This frame finishes the open top of an outdoor robot's sheet-metal hull and carries its sealed lid, its body shell and the mast of its sensor head. Measured from the centre line and the midpoint between the axles, the 3 mm hull walls have their outer faces 150 to each side, 315 ahead and 260 behind; the lid's M4 screws stand 138 to each side at 200 and 14 ahead and 160 behind, and at 138, 0 and 138 across both ends, 303 ahead and 248 behind; the mast's M6 screws stand 138 to each side, 100 ahead and 72 behind; and the shell's M5 screws stand 167 to each side, 22 either way of 162 ahead and 154 behind. Each mast screw pulls up with 430 N, a foam gasket needs a flat seat all round, an opening of 230 × 450 must stay free for fitting the inside, and 100 are needed a year.

The lid needs a flat seat, the mast a stiff one, and the shell's screws lie outside the walls. One flat piece of 3 mm 5052 does all three: laser cut, then welded onto the walls and powder coated with them.

The strip is 22 wide all round, which leaves an opening of 256 × 531 and seats the gasket. The lid's and mast's holes lie 12 inside the walls' outer faces. A mast screw's 430 N then acts only 9 mm from the wall's inner face: 3.9 N m on about 40 mm of strip is 65 MPa, below the roughly 90 of welded 5052.

Four ears, 68 long, reach 27 beyond the walls and leave 10 mm outside the shell's screws. The twelve 7.1 holes take pressed-in standoffs for the lid, and the four of 8.75 take clinch nuts for the mast, so no thread is cut in thin sheet.

CAD program (CadQuery, mm):

```python
"""Coaming."""

import cadquery as cq

HEAD_Y = -4
SHEET = 3
CLEAR = {3: 3.4, 4: 4.5, 5: 5.5, 6: 6.6}
CLINCH = {3: (4.2, 6.3, 1.5), 4: (5.4, 7.9, 2), 5: (6.4, 8.7, 2), 6: (8.75, 11.05, 4.08)}  # hole, body, height
SPACER_HOLE = 7.1
NUT_PLATE_PITCH = 44
HULL_X = 150
HULL_FRONT = -315
HULL_REAR = 260
HULL_PLAN, HULL_MID = (2 * HULL_X, HULL_REAR - HULL_FRONT), (0, (HULL_REAR + HULL_FRONT) / 2)
COAMING_W, COAMING_EDGE = 22, 12  # the flat frame on the walls
EAR_W, EAR_L, EAR_Y, EAR_SCREW_X = 27, 68, (-162, 154), 167  # outward, under the wheel arches
EAR_SCREWS = [(s * EAR_SCREW_X, y + k * NUT_PLATE_PITCH / 2) for s in (1, -1) for y in EAR_Y for k in (-1, 1)]
TOP_SCREW_Y = (-200, HEAD_Y - 10, 160)
TOP_SCREWS = [(s * (HULL_X - COAMING_EDGE), y) for s in (1, -1) for y in TOP_SCREW_Y] \
    + [(s * (HULL_X - COAMING_EDGE), y) for s in (1, 0, -1) for y in (HULL_FRONT + COAMING_EDGE, HULL_REAR - COAMING_EDGE)]
MAST_Y = HEAD_Y - 10
MAST_REACH = 86


def corners(pitch, centre=(0, 0)):
    return [(centre[0] + i * pitch[0] / 2, centre[1] + j * pitch[1] / 2) for i in (-1, 1) for j in (-1, 1)]


def plate(size, radius, t, centre=(0, 0)):
    return cq.Workplane("XY").center(*centre).rect(*size).extrude(t).edges("|Z").fillet(radius)


MAST_ARMS = corners((2 * (HULL_X - COAMING_EDGE), 2 * MAST_REACH))
MAST_SCREWS = [(x, MAST_Y + y) for x, y in MAST_ARMS]
COAMING_HOLE = [side - 2 * COAMING_W for side in HULL_PLAN]

frame = plate(HULL_PLAN, 1, SHEET, HULL_MID)
for y in EAR_Y:
    frame = frame.union(plate((2 * (HULL_X + EAR_W), EAR_L), 6, SHEET, (0, y)))
frame = frame.cut(plate(COAMING_HOLE, 8, SHEET, HULL_MID))

result = (
    frame.faces(">Z").workplane(origin=(0, 0, SHEET))
    .pushPoints(TOP_SCREWS).hole(SPACER_HOLE)
    .faces(">Z").workplane(origin=(0, 0, SHEET))
    .pushPoints(EAR_SCREWS).hole(CLEAR[5])
    .faces(">Z").workplane(origin=(0, 0, SHEET))
    .pushPoints(MAST_SCREWS).hole(CLINCH[6][0])
)
```
